Lower leg for a seated wooden figure with loose joints, two a figure, twenty a year. It hangs from the knee by a ring, and a second ring joins it to the foot.

Both ends take a screw eye of 2.5 mm wire with a 25 mm shank, the last 17.5 mm threaded. The loop's centre stands 9.5 mm above the wood at the knee and 7.5 mm at the ankle. With the figure seated, the upper loop's centre is about 224 mm above the floor and the lower one about 30 mm, depending on how the ring lies. The shin should slope forward by 25 to 35 degrees, so that the feet stand well ahead of the knees. The thigh above is 40 mm square.

A child may lift the whole figure by its foot, which is 29 N, or twist the leg round.

The slope gives the length. The loops are 224 - 30 = 194 mm apart in height, and at 29 degrees that takes 194 / cos 29° = 222 mm between them. Less 9.5 and 7.5 mm for the eyes, the bar is 205 mm long.

I keep the thigh's 40 mm square, so both come from the same cedar stock. Strength doesn't decide it: the load is a straight pull, and the eyes are the only places that matter. They sit in end grain, which holds a thread poorly, so they are glued. Each thread has π x 2.5 x 17.5 = 137 mm² of surface, and 29 N makes 0.2 MPa. The epoxy also keeps a twisted leg from winding its eye out.

Each seat is as deep as the plain shank goes in, 3.5 mm at the knee and 5.5 mm at the ankle, and a 1.6 mm pilot follows. The long edges are eased by 1 mm for the hand. Sawing, sanding and two drilled ends are all the work.

The model, in FreeCAD:

```python
"""Shin."""

import math
import FreeCAD as App
import Part
from FreeCAD import Vector

PILOT_EXTRA = 1  # a pilot runs this far past its screw's tip
DRILL_POINT = 118
GLUE = 0.1  # play of a glued round seat
EDGE = 1  # eased edges
LEG = 40
SHIN_L = 205
WIRE, LOOP_BORE, EYE_PILOT = 2.5, 6, 1.6  # screw eyes
EYE_SHANK, THREADED = 25, 0.7  # longest in end grain; and the share of a shank that is threaded
HOME, PROUD = 7.5, 9.5  # middle of a screw eye's loop above the wood
EYES_OUT = {"knee": (HOME, PROUD), "ankle": (HOME, HOME)}  # each joint's upper and lower eye
LOOP_R = (LOOP_BORE + WIRE) / 2
Z = Vector(0, 0, 1)


def loop_height(shank):
    """From the end of a screw eye's thread to the middle of its loop."""
    return (1 - THREADED) * shank + WIRE / 2 + LOOP_R


def eye_holes(at, along, out, shank=EYE_SHANK):
    """A seat as deep as a screw eye's plain shank goes in, and the pilot for its thread; both are wetted with epoxy."""
    seat = loop_height(shank) - out
    return [(at, along, WIRE + GLUE, seat), (at + along * seat, along, EYE_PILOT, THREADED * shank + PILOT_EXTRA)]


def bar_holes(length, above, below):
    return (eye_holes(Vector(0, 0, 0), Z * -1, EYES_OUT[above][1])
            + eye_holes(Vector(0, 0, -length), Z, EYES_OUT[below][0]))


def drill(at, along, d, depth):
    """What a drill takes out of a piece, with its point."""
    r = d / 2
    point = r / math.tan(math.radians(DRILL_POINT / 2))
    bore = Part.makeCylinder(r, depth, at, along)
    return bore.fuse(Part.makeCone(r, 0, point, at + along * depth, along))


side = LEG
length = SHIN_L

part = Part.makeBox(side, side, length, Vector(-side / 2, -side / 2, -length))
long_edges = [e for e in part.Edges if abs(e.CenterOfMass.z + length / 2) < 0.01]
part = part.makeFillet(EDGE, long_edges)
for hole in bar_holes(length, "knee", "ankle"):
    part = part.cut(drill(*hole))

result = part
Part.show(result)
```
